A small actuator's motor drives this wheel first, and it must turn at a fifth of the motor's 29,500 rpm. Heights are from the wheel's underside, on its axis.

The motor pinion is brass and has 9 teeth, module 0.3, 20 degrees and a profile shift of +0.3. It stands 8.1 mm away and spans −0.7 to 1.7 mm. A steel pinion is pressed in from above and shares the axis. Its spigot is 3.56 mm across over stub teeth, under a 4.41 mm shoulder. A bush ends 0.1 mm below the wheel, and another gear sweeps over it from 1.71 mm up; keep 0.5 mm from that one.

At assembly the wheel drops straight down past a fixed flat face, 7.16 mm from its axis. It carries 0.038 N m at stall, in grease. We need 100,000 a year.

A fifth of the speed from 9 teeth means 45 teeth. With a shift of −0.3 against the pinion's +0.3, the centres stay at 0.3 x 54 / 2 = 8.1 mm. The wheel is then 13.92 mm across and passes the flat face with 0.2 mm to spare.

The load is light: 38 / 6.75 = 5.6 N on the teeth, or about 50 MPa at the root by Lewis. Strip 1.21 mm thick is enough, and it leaves the 0.5 mm asked for under the gear above. Hard-rolled phosphor bronze suits this light load in grease, though it would wear less against steel than against the brass pinion. The pinion's teeth are softer and meet five times as often, so they wear first. A flat disc can be blanked from strip, reamed and hobbed.

The bore is 3.5 mm, 0.06 mm under the spigot, so the stub teeth bite into it. A 0.3 mm lead-in at the top starts the press. Each tooth is thinned by 0.02 mm for play.

CAD program (FreeCAD, mm):

```python
"""First wheel."""

import math
import FreeCAD as App
import Part
from FreeCAD import Vector

FIRST_WHEEL = (0.3, 45, -0.3)
PRESSURE_ANGLE = 20
BACKLASH = {0.3: 0.02, 0.4: 0.016}  # taken off each tooth, by module; this wheel's module is 0.3


def tip_d(gear):
    module, count, shift = gear
    return module * (count + 2 + 2 * shift)


LEAD_IN = 0.3
FIRST_FACE = 1.21
SMALL_SEAT = 3.5


def polar(radius, angle):
    return Vector(radius * math.cos(angle), radius * math.sin(angle), 0)


def teeth(gear):
    """Outline of an involute gear with a tooth on +x."""
    module, count, shift = gear
    alpha = math.radians(PRESSURE_ANGLE)
    base, tip = module * count / 2 * math.cos(alpha), tip_d(gear) / 2
    root = tip - 2.25 * module
    thickness = module * (math.pi / 2 + 2 * shift * math.tan(alpha)) - BACKLASH[module]

    def half_angle(radius):
        roll = math.acos(min(base / radius, 1))
        return thickness / (module * count) + math.tan(alpha) - alpha - math.tan(roll) + roll

    foot = max(base, root)
    radii = (foot, (foot + tip) / 2, tip)
    outline = []
    for k in range(count):
        middle, pitch = 2 * math.pi * k / count, 2 * math.pi / count
        rising = [polar(r, middle - half_angle(r)) for r in radii]
        falling = [polar(r, middle + half_angle(r)) for r in reversed(radii)]
        if foot > root:
            outline.append(Part.LineSegment(polar(root, middle - half_angle(foot)), rising[0]))
        outline.append(Part.Arc(*rising))
        outline.append(Part.Arc(rising[-1], polar(tip, middle), falling[0]))
        outline.append(Part.Arc(*falling))
        if foot > root:
            outline.append(Part.LineSegment(falling[-1], polar(root, middle + half_angle(foot))))
        outline.append(Part.Arc(*[polar(root, middle + a) for a in (half_angle(foot), pitch / 2, pitch - half_angle(foot))]))
    return Part.Face(Part.Wire([curve.toShape() for curve in outline]))


def seat(diameter, depth, rise=LEAD_IN):
    """A round seat with a lead-in at its mouth; it runs up from z = 0, or down for a negative depth."""
    way = Vector(0, 0, math.copysign(1, depth))
    hole = Part.makeCylinder(diameter / 2, abs(depth), Vector(0, 0, 0), way)
    mouth = Part.makeCone(diameter / 2 + rise, diameter / 2, LEAD_IN, Vector(0, 0, 0), way)
    return hole.fuse(mouth).removeSplitter()


gear = FIRST_WHEEL
face = FIRST_FACE
bore = SMALL_SEAT

wheel = teeth(gear).extrude(Vector(0, 0, face))
wheel = wheel.cut(seat(bore, -face).translated(Vector(0, 0, face)))

result = wheel
Part.show(result)
```
